This cover closes the top of an indoor quadcopter, holds its four motors upright and takes a 30 N thumb press. In mm from the floor and the craft's centre, it meets the lower shell at 11 on an X outline 11.9 out at the flanks with Ø9.5 ends on a 37 square, where Ø6 motor cans with Ø2.2 noses stop at 15 under 0.08 N lift each; on a board topped at 11 sit a Ø3 front lamp 9.3 to 14.6 out, sunk in a notch so that its axis is at 11.25, and a rear charge socket 7.1 to 11.3 out, 4.25 wide, 3.4 high, with soldered ears 8.1 to 10.9 out, 7.65 wide over both and 1.5 high, that sees a 20 N plug, and Ø1.2 screws rise 2.9 above it, 17.6 out on the diagonals. Outside each motor a springy loop of the shell offers a window 4.7 wide up to 12.9, 4.85 from the motor's axis, and a removable guard slides on with Ø7.37 bores from 14.5 to 16, each with a nose toward the centre that reaches 5.15 from the motor's axis and has a slot 1.2 wide out to 4.3, and on the far side a tongue 3 wide that runs down inside the loop to 11.4, its back there 4.05 from the axis; 100,000 a year.

Thumb load and motor seats call for a stiff plastic, so I mould the cover in ABS with a 1.0 mm wall. The mould parts at the seam, and the core forms everything inside.

Lift pushes each can up, so its seat ends in a lip with a 4.3 mm opening that clears the nose. The bore is 6.1 mm, and six crush ribs on 5.8 mm take up the tolerance of the 6 mm can.

Each screw enters a 3 mm boss with a 0.95 mm pilot, 3.4 mm deep, which leaves 0.5 mm beyond its tip. Two cheeks and a back wall, 1.1 mm thick, surround the charge socket; the back wall stops it after about 0.15 mm.

Two lugs outside each pod reach 0.25 mm under the shell's loop. Above them a 7.4 mm sleeve, 0.03 mm larger than the guard's bore, has a 0.3 mm chamfer to lead the guard on.

CAD program (build123d, mm):

```python
"""Canopy."""

import functools
import math
from build123d import *

PITCH = 37  # between neighbouring shafts
POD_AT = PITCH / math.sqrt(2)  # centre to a shaft
CORNERS = (45, -45, -135, 135)  # front left, front right, rear right, rear left
SEAM = 11
DRAFT = 1
SHUT_OFF = 3  # the lean of a window's edges, along which the halves of the mould meet
PLAY, GAP, LEAD_IN = 0.1, 0.2, 0.3  # play where one side springs, gap where neither does
WAIST = 11.9  # centre to the middle of a flank
NECK_AT, NECK = 21.5, 2.7  # where an arm meets its pod, and its half width there
FULLNESS = 3.8  # of the sections: 2 is an ellipse
POD_R, NECK_BLEND = 4.75, 2
CANOPY_WALL = 1
CROWN, ARM_HIGH = 5.8, 3.35  # above the seam, at the centre and at the neck
SHOULDER_Z, SHOULDER_R = 14.5, 4.3
SLEEVE_R, SLEEVE_TOP, SLEEVE_HOLE = 3.7, 16, 4.3
SEAT_D, SEAT_FROM = 6.1, 1  # for the 6 mm motor can
CRUSH_D, CRUSH_RIBS = 5.8, 6  # sharp ribs in the seat, which the can flattens
KEY_W, KEY_R = 1, 4.3  # rib under the collar's nose
GROOVE_W, GROOVE_R = 3.3, 4  # for the guard's tongue
HOOD_W, HOOD_TOP, HOOD_R, HOOD_BACK, HOOD_L = 6.4, 15.9, 0.9, -12.2, 6  # the hump over the charge socket
WING_W, WING_TOP = 9, 15  # the lower step either side of it
CRADLE_T, CRADLE_PLAY = 1.1, 0.15  # a back wall takes the plug's push off the socket's solder, and two cheeks steady the socket sideways
NOTCH_W, NOTCH_L, NOTCH_R = 3.8, 2.1, 1.2
BOSS_D, PILOT_D, PILOT_DEEP = 3, 0.95, 3.4  # for 1.2 mm thread-forming screws
LOOP_IN = 4.85
LOOP_OUT = 5.55
WINDOW_W, WINDOW_TOP = 4.7, 12.9
BARB = 0.25  # how far the canopy's lugs and the guard's barb reach under the loop's bar
SCREW_AT = 17.6
SCREW_D = 1.2
COLLAR_TOP = 16.8
NOSE_R = 5.15
CAN_TOP = 15
LAMP_D = 3
LAMP_L = 5.3
LAMP_X = 9.3
LEG = 0.5
LAMP_Z = SEAM + LEG / 2
SOCKET_W = 4.25
SOCKET_L = 4.2
SOCKET_H = 3.4
SOCKET_X = -11.3
EAR_W, EAR_L, EAR_H, EAR_AT = 7.65, 2.8, 1.5, 1.8  # over both soldered ears; their middle from the mouth
UP = (Align.CENTER, Align.CENTER, Align.MIN)
DOWN = (Align.CENTER, Align.CENTER, Align.MAX)
AHEAD = (Align.MIN, Align.CENTER, Align.MIN)


def tan(degrees):
    return math.tan(math.radians(degrees))


def arms(radius, z=0):
    """A place on each arm, with its x pointing outward."""
    return [Rot(0, 0, corner) * Pos(radius, 0, z) for corner in CORNERS]


def flare(inset):
    """The flanks are hyperbolas, y^2 = waist^2 + flare * x^2, through the waist and the neck."""
    x, y = (NECK_AT - NECK + inset) / math.sqrt(2), (NECK_AT + NECK - inset) / math.sqrt(2)
    return (y * y - (WAIST - inset) ** 2) / (x * x)


def pillow(centre, neck, side, inset=0.0):
    """The four-armed dome above (side 1) or below (-1) the seam, out to the shafts. With an inset it is the room inside, and passes the seam."""
    past = 0.3 if inset else 0
    waist, k, n = WAIST - inset, flare(inset), FULLNESS
    centre, neck = centre - inset + past, neck - inset + past
    at_neck = NECK_AT / math.sqrt(2 * waist ** 2 + k * NECK_AT ** 2)
    lift = neck / (1 - at_neck ** n) ** (2 / n) - centre
    arch = []
    for step in range(25):
        across, up = math.cos(math.pi * step / 24), abs(math.sin(math.pi * step / 24))
        size = (abs(across) ** n + up ** n) ** (1 / n)
        arch.append((across / size * (1 - 0.02 * up / size), up / size))

    def point(s, rise_s, t, rise_t):
        spread = waist / math.sqrt(1 - (k * s * t) ** 2)
        high = (centre + lift * (s * t / at_neck ** 2) ** 2) * rise_s * rise_t
        return s * spread * math.sqrt(1 + k * t * t), t * spread * math.sqrt(1 + k * s * s), SEAM + side * (high - past)

    skin = Face.make_surface_from_array_of_points([[point(*a, *b) for a in arch] for b in arch], tol=0.005, max_deg=5)
    with BuildPart() as dome:
        add(Solid(Shell([skin, Face(skin.outer_wire())])).fix())
        Cylinder(POD_AT, 4 * SEAM, mode=Mode.INTERSECT)
    return dome.part


def lamp_way(side):
    """The lamp's notch in the canopy (1) or the lower shell (-1), open to the seam."""
    with BuildPart() as way:
        with BuildSketch(Plane.YZ.offset(LAMP_X)):
            with Locations((0, LAMP_Z - side)):
                SlotCenterToCenter(2, LAMP_D + 2 * GAP, rotation=90)
        extrude(amount=LAMP_L)
    return way.part


def socket_way():
    """The socket's pocket under the hood, with room for its ears."""
    with BuildPart() as way:
        with BuildSketch(Plane.XY.offset(SEAM + SOCKET_H + CRADLE_PLAY)):
            with Locations((SOCKET_X, 0)):
                Rectangle(SOCKET_L, SOCKET_W + 2 * CRADLE_PLAY)
        extrude(amount=-1 - SOCKET_H, taper=-SHUT_OFF)
        fillet(way.edges().group_by(Axis.Z)[-1].filter_by(Axis.X), 0.25)
        with Locations((SOCKET_X + EAR_AT, 0, SEAM + EAR_H + PLAY)):
            Box(EAR_L + 2 * GAP, EAR_W + 2 * GAP, 1 + EAR_H, align=DOWN)
    return way.part


def cradle():
    """Two cheeks and a back wall that hang from the canopy round the socket, down to its ears."""
    back, wide, low = SOCKET_X + SOCKET_L + CRADLE_PLAY, SOCKET_W + 2 * CRADLE_PLAY + PLAY, SEAM + EAR_H + CRADLE_PLAY
    with BuildPart() as walls:
        with BuildSketch(Plane.XY.offset(low)):
            with Locations((back + CRADLE_T, 0)):
                RectangleRounded(2 * SOCKET_L, wide + 2 * CRADLE_T, CRADLE_T, align=(Align.MAX, Align.CENTER))
        extrude(amount=CROWN, taper=-DRAFT / 2)
        for lead_in, high, taper in ((0, CROWN, DRAFT / 2), (LEAD_IN, 3 * LEAD_IN, 30)):
            with BuildSketch(Plane.XY.offset(low)):
                with Locations((back + lead_in, 0)):
                    Rectangle(3 * SOCKET_L, wide + 2 * lead_in, align=(Align.MAX, Align.CENTER))
            extrude(amount=high, taper=taper, mode=Mode.SUBTRACT)
    return walls.part


def canopy_pod():
    """The bulge round a motor. It runs on above the shoulder, for the neck's blend to climb."""
    with BuildPart() as groove:
        with BuildSketch(Plane.XY.offset(SEAM)):
            Rectangle(LOOP_OUT, GROOVE_W, align=(Align.MIN, Align.CENTER))
        extrude(amount=SHOULDER_Z + PLAY - SEAM, taper=-DRAFT)
        with Locations((0, 0, SEAM)):
            Cone(GROOVE_R, GROOVE_R - CROWN * tan(DRAFT), CROWN, align=UP, mode=Mode.SUBTRACT)
    with BuildPart() as pod:
        with BuildSketch(Plane.XZ):
            with BuildLine():
                side = TangentArc((POD_R, SEAM), (SHOULDER_R, SHOULDER_Z), tangent=(-tan(DRAFT), 1), mode=Mode.PRIVATE)
                top = JernArc((POD_R, SEAM), side % 0, side.radius, math.degrees((side.length + 1.5 * NECK_BLEND) / side.radius)) @ 1
                Polyline(top, (0, top.Y), (0, SEAM), (POD_R, SEAM))
            make_face()
        revolve(axis=Axis.Z)
        with BuildSketch(Plane.XY.offset(SEAM)):  # lug for the lower shell's loop, which is prised off it
            Circle(LOOP_IN + BARB)
            Rectangle(2 * POD_R + 1, WINDOW_W - 2 * PLAY, align=(Align.MIN, Align.CENTER), mode=Mode.INTERSECT)
        extrude(amount=WINDOW_TOP - GAP - SEAM)
        add(groove.part, mode=Mode.SUBTRACT)
    return pod.part


def sleeve():
    """The top of a pod, for the guard's collar."""
    with BuildPart() as top:
        with Locations((0, 0, SHOULDER_Z)):
            Cylinder(SLEEVE_R, SLEEVE_TOP - SHOULDER_Z, align=UP)
        chamfer(top.edges().group_by(Axis.Z)[-1], LEAD_IN)
        with Locations((-KEY_R + PLAY, 0, SHOULDER_Z)):
            Box(1, KEY_W, SLEEVE_TOP - LEAD_IN - GAP - SHOULDER_Z, align=AHEAD)
    return top.part


def hood(wide, top):
    with BuildPart() as hump:
        with BuildSketch(Plane.XY.offset(SEAM)):
            with Locations((HOOD_BACK + HOOD_L / 2, 0)):
                Rectangle(HOOD_L, wide)
        extrude(amount=top - SEAM, taper=DRAFT)
        fillet(hump.edges().group_by(Axis.Z)[-1].filter_by(Axis.X), HOOD_R)
        fillet(hump.faces().sort_by(Axis.X)[0].edges().sort_by(Axis.Z)[1:], 0.4)
    return hump.part


def crush_ribs(diameter, count, low, high):
    """Sharp ribs round a bore, their edges on that diameter."""
    with BuildPart() as ribs:
        with BuildSketch(Plane.XY.offset(low)):
            with PolarLocations(diameter / 2 + LEAD_IN, count, 180 / count):
                RegularPolygon(LEAD_IN, 4)
        extrude(amount=high - low + PLAY)
    return ribs.part


def can_seat():
    """A bore with crush ribs and a lead-in, under the lip that takes the thrust."""
    ribs = crush_ribs(CRUSH_D, CRUSH_RIBS, SEAM, CAN_TOP)
    with BuildPart() as seat:
        with BuildSketch(Plane.XZ):
            Polygon((0, SEAM), (SEAT_D / 2 + (CAN_TOP - SEAM) * tan(DRAFT), SEAM), (SEAT_D / 2, CAN_TOP - GAP), (SEAT_D / 2 - GAP, CAN_TOP),
                    (SLEEVE_HOLE / 2, CAN_TOP), (SLEEVE_HOLE / 2, COLLAR_TOP), (0, COLLAR_TOP), align=None)
        revolve(axis=Axis.Z)
        add(ribs, mode=Mode.SUBTRACT)
        with Locations((0, 0, SEAM)):
            Cone(SEAT_D / 2 + GAP, CRUSH_D / 2 - PLAY / 2, SEAT_FROM, align=UP)
    return seat.part


@functools.cache
def make_canopy():
    humps, walls, top = [hood(HOOD_W, HOOD_TOP), hood(WING_W, WING_TOP)], cradle(), sleeve()
    with BuildPart() as room:
        add(pillow(CROWN, ARM_HIGH, 1, CANOPY_WALL))
        add(walls, mode=Mode.SUBTRACT)
        with Locations(*arms(POD_AT, SEAM - 1)):
            Cylinder(SHOULDER_R - 0.2, CROWN + 1, align=UP, mode=Mode.SUBTRACT)
        with Locations(*arms(SCREW_AT, SEAM - 1)):
            Cone(BOSS_D / 2, BOSS_D / 2 + CROWN * tan(DRAFT), CROWN, align=UP, mode=Mode.SUBTRACT)
    dome, pod, seat, ways = pillow(CROWN, ARM_HIGH, 1), canopy_pod(), can_seat(), [socket_way(), lamp_way(1)]
    with BuildPart() as canopy:
        add(dome)
        with Locations(*arms(POD_AT)):
            add(pod)
        arches = canopy.edges().filter_by(GeomType.BSPLINE).filter_by(lambda edge: edge.length > 2 * NECK)
        fillet([arches.sort_by_distance(neck.position)[0] for neck in arms(NECK_AT, SEAM + ARM_HIGH)], NECK_BLEND)
        with Locations(*arms(POD_AT, SHOULDER_Z)):
            Cone(NOSE_R + PLAY, NOSE_R + CROWN, CROWN * tan(35), align=UP, mode=Mode.SUBTRACT)
        with Locations(*arms(POD_AT)):
            add(top)
        add(humps)
        add(room.part, mode=Mode.SUBTRACT)
        with Locations(*arms(POD_AT)):
            add(seat, mode=Mode.SUBTRACT)
        add(ways, mode=Mode.SUBTRACT)
        with BuildSketch(Plane.XY.offset(SEAM + 2)):
            with Locations((HOOD_BACK, 0)):
                RectangleRounded(2 * NOTCH_L, NOTCH_W, NOTCH_R)
        extrude(amount=CROWN, mode=Mode.SUBTRACT)
        with Locations(*arms(SCREW_AT, SEAM)):
            Cylinder(PILOT_D / 2, PILOT_DEEP, align=UP, mode=Mode.SUBTRACT)
            Cone(SCREW_D / 2 + PLAY, PILOT_D / 2, LEAD_IN, align=UP, mode=Mode.SUBTRACT)
    return canopy.part


result = make_canopy()
```
